- Roof of a drone's body and bay for its battery; 400 a year.
- Datum: the seam on the lower shell, z = 0, and the vertical centreline. The lower shell is 170 mm across flats, with a lip 1.6 mm high.
- The battery drops in from above: a square of 110.8 mm with its corners cut off 74.2 mm from the middle and its sides facing the diagonals, underside at z = 3, flange at z = 35 on a 3 mm foam gasket. Its 16 × 56 mm connector comes up 28 mm off centre, toward one of the catches. The battery's opposite side has a groove for a rib in the bay: 3.4 mm wide and deep, open below, up to z = 33, and 20 mm left of centre as one looks from above toward the connector.
- Four arm sockets on the diagonals, 49.4 mm wide, tops at z = 29.2 under 1 mm caps, wrapped in 1.5 mm foam tape. Each has a shelf toward the middle and an ear on each flank, 3 mm thick with their tops at z = -1. M3 screws clamp the shelf 43 mm out, ±16 across, and from below the ears 70.5 mm out, ±31.2 across.
- Each socket brings 18 N and 4.3 N m.
- Two battery catches, 71.4 mm out at the two ends of one diagonal, pull up with 21 N each. Two 2.2 mm tapping screws hold each catch, 69.5 mm out, ±16 across.
- Two drain pipes of the lower shell stand under the bay's floor, 53.4 mm out along the two right-hand diagonals and 27 mm across, anticlockwise seen from above. Their bore is 3.2 mm, and their tops are at z = -2.4 under 2 mm foam washers.
- Rain, -30 to +50 °C.

Rain will fall into the battery bay when the battery is out, so the bay is one piece with the roof: a tub with 2 mm walls and floor, drafted by 1°. Polycarbonate stays tough at -30 °C, and moulding forms tub, bosses and outer skin together. The outer wall is 2.2 mm.

The tub's floor rests on the sockets at z = -1, so the inner screws clamp it directly. The outer screws enter 8 mm bosses with threaded inserts, and webs 1.7 mm thick tie these to wall and bay, since the arms' moments arrive there. These bosses run 1 mm below the seam, down to the sockets' ears at z = -1. If they ended at the seam like the outer wall, they would stop 1 mm short of the ears, and the outer screws would strain bosses and ears and not clamp them firmly.

A rebate 2.1 mm deep squeezes the 3 mm gasket by 30 %. The four mouths leave 1 mm for the 1.5 mm tape, which squeezes it by a third. A groove in the rim takes the lower shell's lip and a sealing cord. The body must breathe; the 3 mm hole for its porous plug faces sideways, across the mould's pull, so it is drilled afterwards.

The model, in build123d:

```python
"""Upper body."""

import math
from functools import cache
from build123d import *

ADD, CUT, KEEP = Mode.ADD, Mode.SUBTRACT, Mode.INTERSECT
SIDES = (1, -1)
SEAM_Z = 263  # the body's seam above the floor; body pieces have z = 0 there
HINGE_R, HINGE_Z = 81, 248  # shaft of arm and leg; socket and arm pieces have their origin there, x outward
ARM_WAYS = (45, 135, 225, 315)  # rear right, rear left, front left, front right
FLAT_WAYS = (0, 90, 180, 270)
CLEAR = {2: 2.4, 2.2: 2.6, 2.5: 2.9, 3: 3.4}
INSERT_HOLE = {2: 3, 2.5: 3.5, 3: 4}
TAPPING_PILOT = 1.8
RIB_BLEND, BOSS_BLEND = 0.8, 0.5
BODY_WALL = 2.2
DECK_Z, CHIN_Z, BELLY_Z = 35, -26, -31
FLAT, DRUM_R, CORNER_R = 85, 83.6, 96.5  # at the seam
UPPER_FLAT = ((83.3, 11), (74.5, DECK_Z))  # the flats lean in, and the drum stands out of them as a V
LOWER_FLAT = ((83.4, -13), (77.5, CHIN_Z))
HOOD_Z, HOOD_BLEND = 32, 2.5  # top of the hoods at the socket mouths
LABEL_SEAT, DECK_PANEL = 0.3, (62, 75, 20)  # shallow seats for labels; on the deck from x, to x, half width
BREATHER, BREATHER_D = Plane((-UPPER_FLAT[0][0], 20, UPPER_FLAT[0][1]), z_dir=(-1, 0, 0)), 3  # in the left flat; it takes a porous plug
LAP = 1.6
CORD_D = 1
BAY_HALF, BAY_CORNER, BAY_FLOOR = 56, 75, 1
BODY_BOLT_X, BODY_BOLT_Y = 43, 16  # two screws a socket, through the bay's floor
RIM_BOLT_X = 70.5
RIM_BOLT_Y = 31.2
BAY_DRAIN = (53.4, 27)
BAY_DRAIN_WAYS = (45, 315)
BAY_DRAIN_D = 3.2
FIELD_X, FIELD_L, FIELD_W = 28, 56, 16  # the battery's contact field
PACK_KEY_Y, PACK_KEY_W, PACK_KEY_H = 20, 1.6, 3  # a rib in the bay refuses a battery that is turned
BAY_GASKET_W = 2.8
BAY_REBATE = 2.1
ARCH = ((25, 16), (23.5, 25), (19, 35), (11.5, 44.5))  # half width and height of the arm's lip
SHELF_Z = 11
SHELF_T = 3
SOCKET_SET = 0.3
SEAL_X = 5.8
SEAL_W = 3
SEAL_GAP = 1
SOCKET_CAP_T = 1
CATCH_SCREW = (69.5, 16)


def tan(degrees):
    return math.tan(math.radians(degrees))


def polar(r, degrees):
    return r * math.cos(math.radians(degrees)), r * math.sin(math.radians(degrees))


def turned_by(point, degrees):
    return polar(math.hypot(*point), math.degrees(math.atan2(point[1], point[0])) + degrees)


def anticlockwise(corners):
    corners = [(*c, 0)[:3] for c in corners]
    return corners if sum(a[0] * b[1] - b[0] * a[1] for a, b in zip(corners, corners[1:] + corners[:1])) > 0 else corners[::-1]


def bends(corners):
    """Each corner with its blend radius, the ways in and out, and the angle turned there."""
    corners = anticlockwise(corners)
    for before, (x, y, r), after in zip(corners[-1:] + corners, corners, corners[1:] + corners[:1]):
        here = Vector(x, y)
        into, out = (here - Vector(*before[:2])).normalized(), (Vector(*after[:2]) - here).normalized()
        yield here, r, into, out, math.atan2(into.cross(out).Z, into.dot(out))


def outline(corners):
    """A face from corners (x, y) or (x, y, blend radius)."""
    blends = []
    for here, r, into, out, turn in bends(corners):
        reach = r * abs(math.tan(turn / 2))
        middle = here + (out - into).normalized() * r * (1 / math.cos(turn / 2) - 1) if r else here
        blends.append((here - into * reach, middle, here + out * reach))
    edges = []
    for (start, middle, end), following in zip(blends, blends[1:] + blends[:1]):
        if (end - start).length > 1e-6:
            edges.append(Edge.make_three_point_arc(start, middle, end))
        edges.append(Edge.make_line(end, following[0]))
    return Face(Wire(edges))


def inset(corners, by):
    """The outline with every side moved inward."""
    moved = []
    for here, r, into, out, turn in bends(corners):
        p = here + Vector(-into.Y - out.Y, into.X + out.X) * (by / (1 + math.cos(turn)))
        moved.append((p.X, p.Y, r and max(r - by * math.copysign(1, turn), 0.2)))
    return moved


def shifted(corners, dx, dy=0):
    return [(x + dx, y + dy, *r) for x, y, *r in corners]


def octagon(half, corner, blend=3):
    """A square with its corners cut off at that distance from the middle."""
    near = corner * math.sqrt(2) - half
    return [(*turned_by((half, near * s), way), blend) for way in FLAT_WAYS for s in (-1, 1)]


def creases(part, hollow=True, where=lambda middle: True, least=45):
    """The sharp edges that are to be blended: a piece's inside corners or, if not hollow, the outer edges of a room."""
    sides = {}
    for face in part.faces():
        for edge in face.edges():
            if where(edge @ 0.5):
                sides.setdefault(edge, []).append((face.normal_at(edge @ 0.5), edge % 0.5))
    return [edge for edge, ((a, along), *other) in sides.items() for b, _ in other if a.get_angle(b) > least and (a.cross(b).dot(along) < 0) == hollow]


def Slab(corners, a, b, draft=0, on=Plane.XY, mode=ADD):
    """An outline drawn out from level a to level b of a plane, narrowing by its draft."""
    first = outline(corners).moved(Pos(0, 0, a))
    if draft:
        last = outline(inset(corners, abs(b - a) * tan(draft))).moved(Pos(0, 0, b))
        solid = Solid.make_loft([first.outer_wire(), last.outer_wire()], ruled=True)
    else:
        solid = Solid.extrude(first, (0, 0, b - a))
    return BasePartObject(solid.moved(on.location), mode=mode)


def Pad(x0, x1, y0, y1, a, b, draft=0, r=0, on=Plane.XY, mode=ADD):
    """A block between two x, two y and two levels, with draft and round corners."""
    return Slab([(x0, y0, r), (x1, y0, r), (x1, y1, r), (x0, y1, r)], a, b, draft, on, mode)


def Peg(d, a, b, draft=0, at=(0, 0), on=Plane.XY, mode=ADD):
    """A boss or hole of diameter d at level a, narrowing by its draft toward level b."""
    foot, h = Plane((*at, a), z_dir=(0, 0, b - a)), abs(b - a)
    solid = Solid.make_cone(d / 2, d / 2 - h * tan(draft), h, foot) if draft else Solid.make_cylinder(d / 2, h, foot)
    return BasePartObject(solid.moved(on.location), mode=mode)


def InsertHole(d, a, b, at=(0, 0)):
    """The tapered seat of a heat-set insert at level a, cored on to level b."""
    return Peg(INSERT_HOLE[d] + 0.03, a, b, 0.6, at, mode=CUT)


def Turned(profile, on=Plane.XY, mode=ADD):
    """A profile of (radius, level) or (radius, level, blend) turned about a plane's normal."""
    return BasePartObject(Solid.revolve(outline(profile).moved(Plane.XZ.location), 360, Axis.Z).moved(on.location), mode=mode)


ALONG_X, SIDE_VIEW = Plane.YZ, Plane.XZ  # outlines in (y, z) with levels in x; outlines in (x, z) with levels in -y


def arch(rows, bottom, grow=0):
    half = [(rows[0][0] + 0.4 + grow, bottom), *((y + grow, z + grow * (z == rows[-1][1]), 5) for y, z in rows)]
    return half + [(-p[0], *p[1:]) for p in half[::-1]]


def flats(rows, wall):
    """Front view of two opposite flats, which lean in on an arc."""
    (y1, z1), (y2, z2) = rows
    bows = [Edge.make_three_point_arc((s * (FLAT - wall), 0), (s * (y1 - wall * 1.02), z1), (s * (y2 - wall * 1.13), z2)) for s in SIDES]
    return Face(Wire([*bows, *(Edge.make_line(bows[0] @ t, bows[1] @ t) for t in (0, 1))]))


@cache
def hull(side, wall=0):
    """The upper (1) or lower (-1) body's outside or, with a wall, the room inside it."""
    corner, drum = CORNER_R - wall, DRUM_R - wall
    with BuildPart() as body:
        if side > 0:
            Turned([(0, 0), (corner, 0), (corner - HOOD_Z * tan(3), HOOD_Z - wall, 2.6 - wall), (DRUM_R - 6, DECK_Z - 0.4 - wall), (0, DECK_Z - 0.4 - wall)])
        else:
            Turned([(0, 0), (corner, 0), (corner + CHIN_Z * tan(5), CHIN_Z + 2.5 + wall, 4 - wall), (DRUM_R - 6, CHIN_Z + 0.4 + wall), (0, CHIN_Z + 0.4 + wall)])
        for view in (ALONG_X, SIDE_VIEW):
            extrude(view * flats(UPPER_FLAT if side > 0 else LOWER_FLAT, wall), 110, both=True, mode=KEEP)
        if side > 0 and not wall:
            fillet([edge for face in body.faces().filter_by(GeomType.CYLINDER) for edge in face.edges() if edge.center().Z > 1], HOOD_BLEND)
        end, blend = (DECK_Z - wall, 0.8 * (wall in (0, BODY_WALL))) if side > 0 else (BELLY_Z + wall, 0 if wall else 1)
        Turned([(0, 0), (drum, 0), (drum - abs(end) * tan(1.6), end, blend), (0, end)])
    return body.part


def diagonal(way, corners):
    return [(*turned_by(c[:2], way), *c[2:]) for c in corners]


BODY_BOLTS = [turned_by((BODY_BOLT_X, s * BODY_BOLT_Y), way) for way in ARM_WAYS for s in SIDES]
RIM_BOLTS = [turned_by((RIM_BOLT_X, s * RIM_BOLT_Y), way) for way in ARM_WAYS for s in SIDES]
BAY_DRAINS = [turned_by(BAY_DRAIN, way) for way in BAY_DRAIN_WAYS]
BOSS_TOP = HINGE_Z - SEAM_Z + SHELF_Z  # shelves and ears lie on one level
CATCH_WAYS = (315, 135)
CATCH_SCREWS = [turned_by((CATCH_SCREW[0], s * CATCH_SCREW[1]), way) for way in CATCH_WAYS for s in SIDES]
BATTERY_WAY = 135  # the contact field lies toward the rear left arm
MOUTH = shifted(inset(arch(ARCH, -20, -SOCKET_SET), -SEAL_GAP), 0, HINGE_Z - SEAM_Z)


@cache
def upper_body_moulding():
    bay, ceiling = diagonal(45, octagon(BAY_HALF, BAY_CORNER, 4)), DECK_Z - BODY_WALL
    with BuildPart() as room:
        add(hull(1, BODY_WALL))
        with PolarLocations(0, 4, 45):
            for s in SIDES:  # webs tie the rim screws' bosses to the wall
                Slab(shifted(diagonal(s * 30, [(0, -0.85), (22, -0.85), (22, 0.85), (0, 0.85)]), RIM_BOLT_X, s * RIM_BOLT_Y), DECK_Z - 1, LAP + 2, 0.5, mode=CUT)
        fillet(creases(room.part, False, lambda p: p.Z > LAP and min(math.dist((p.X, p.Y), at) for at in RIM_BOLTS) < 14 and min(abs(p.X), abs(p.Y)) < 33), BOSS_BLEND)
    with BuildPart() as tub:  # all that hangs from the deck
        Peg(2 * CORNER_R, ceiling, DECK_Z - 1)
        Slab(inset(bay, -2), DECK_Z - 1, BAY_FLOOR - 2, 1)
        Slab(inset(bay, -BAY_GASKET_W - 2.6), ceiling, ceiling - 3.6, 45)  # the wall slopes out round the gasket's rebate
        with PolarLocations(0, 4, 45):
            for s in SIDES:
                Peg(8, DECK_Z - 1, BOSS_TOP + SHELF_T, 0.5, at=(RIM_BOLT_X, s * RIM_BOLT_Y))
                Pad(BAY_HALF + 0.5, RIM_BOLT_X, s * RIM_BOLT_Y - 0.85, s * RIM_BOLT_Y + 0.85, DECK_Z - 1, 0.5, 0.5)  # web from the boss to the bay
                Pad(BAY_HALF + 0.5, HINGE_R + SEAL_X - 0.3, s * 7.6, s * 9.2, DECK_Z - 1, ARCH[-1][1] + HINGE_Z - SEAM_Z - SOCKET_SET + SOCKET_CAP_T, 1)  # holds the socket's roof and cap down
        fillet(creases(tub.part, least=30), RIB_BLEND)
        with PolarLocations(0, 4, 45):
            Pad(HINGE_R + SEAL_X + 0.4, HINGE_R + SEAL_X + SEAL_W - 0.4, -40, 40, DECK_Z, 0, 0.6)  # bears on the socket's seal
        with BuildPart(mode=KEEP):
            add(hull(1, BODY_WALL / 3))
            Slab(inset(bay, -3), 0, BAY_FLOOR - 2)
            with Locations(*RIM_BOLTS):  # the rim screws' bosses run on below the seam, down to the sockets' ears
                Peg(9, 0, BOSS_TOP + SHELF_T)
    with BuildPart() as bay_room:
        Slab(bay, DECK_Z, BAY_FLOOR, 1)
        with Locations(Rot(0, 0, BATTERY_WAY)):
            Pad(-BAY_HALF - 1, PACK_KEY_H + 0.6 - BAY_HALF, PACK_KEY_Y - PACK_KEY_W / 2 - 0.1, PACK_KEY_Y + PACK_KEY_W / 2 + 0.1, BAY_FLOOR - 0.5, DECK_Z - 4, 0.5, mode=CUT)
        fillet(creases(bay_room.part, False, lambda p: p.Z < DECK_Z - 1), RIB_BLEND)
    with BuildPart() as shell:
        add(hull(1))
        add(room.part, mode=CUT)
        add(tub.part)
        with BuildPart(mode=CUT):  # groove for the lower shell's lip and its cord
            add(hull(1, BODY_WALL / 2))
            add(hull(1, BODY_WALL + 0.2), mode=CUT)
            Pad(-110, 110, -110, 110, 0, LAP + 0.75 * CORD_D, mode=KEEP)
        with Locations(*RIM_BOLTS):
            InsertHole(3, BOSS_TOP + SHELF_T, DECK_Z - 1.8)
        with Locations(*CATCH_SCREWS):
            Peg(5.2, DECK_Z - 1, DECK_Z - 7.6, 1)
            Peg(TAPPING_PILOT, DECK_Z, DECK_Z - 6.8, mode=CUT)
        add(bay_room.part, mode=CUT)
        with BuildPart(mode=CUT) as rebate:
            Slab(inset(bay, -BAY_GASKET_W - BOSS_BLEND), DECK_Z, DECK_Z - BAY_REBATE)
            fillet(rebate.faces().sort_by(Axis.Z)[0].edges(), BOSS_BLEND)
        with PolarLocations(0, 4, 45):
            Slab(MOUTH, HINGE_R + SEAL_X, 110, on=ALONG_X, mode=CUT)
        with BuildPart(mode=CUT):  # holes in the bay's floor
            for places, d in ((BODY_BOLTS, CLEAR[3]), (BAY_DRAINS, BAY_DRAIN_D)):
                with Locations(*places):
                    Peg(d, BAY_FLOOR - 3, BAY_FLOOR + 1)
            Slab(diagonal(BATTERY_WAY, shifted(FIELD_OPENING, FIELD_X)), BAY_FLOOR - 3, BAY_FLOOR + 1)
        with PolarLocations(0, 2, BATTERY_WAY + 90):
            Pad(*DECK_PANEL[:2], -DECK_PANEL[2], DECK_PANEL[2], DECK_Z, DECK_Z - LABEL_SEAT, 20, r=2, mode=CUT)
    return shell.part


@cache
def make_upper_body():
    with BuildPart() as shell:
        add(upper_body_moulding())
        Peg(BREATHER_D, 2, -4, on=BREATHER, mode=CUT)
    return shell.part


def oblong(half_x, half_y, r):
    return [(half_x, half_y, r), (-half_x, half_y, r), (-half_x, -half_y, r), (half_x, -half_y, r)]


FIELD_OPENING = oblong(FIELD_W / 2 + 0.4, FIELD_L / 2 + 0.4, 0.8)

result = make_upper_body()
```
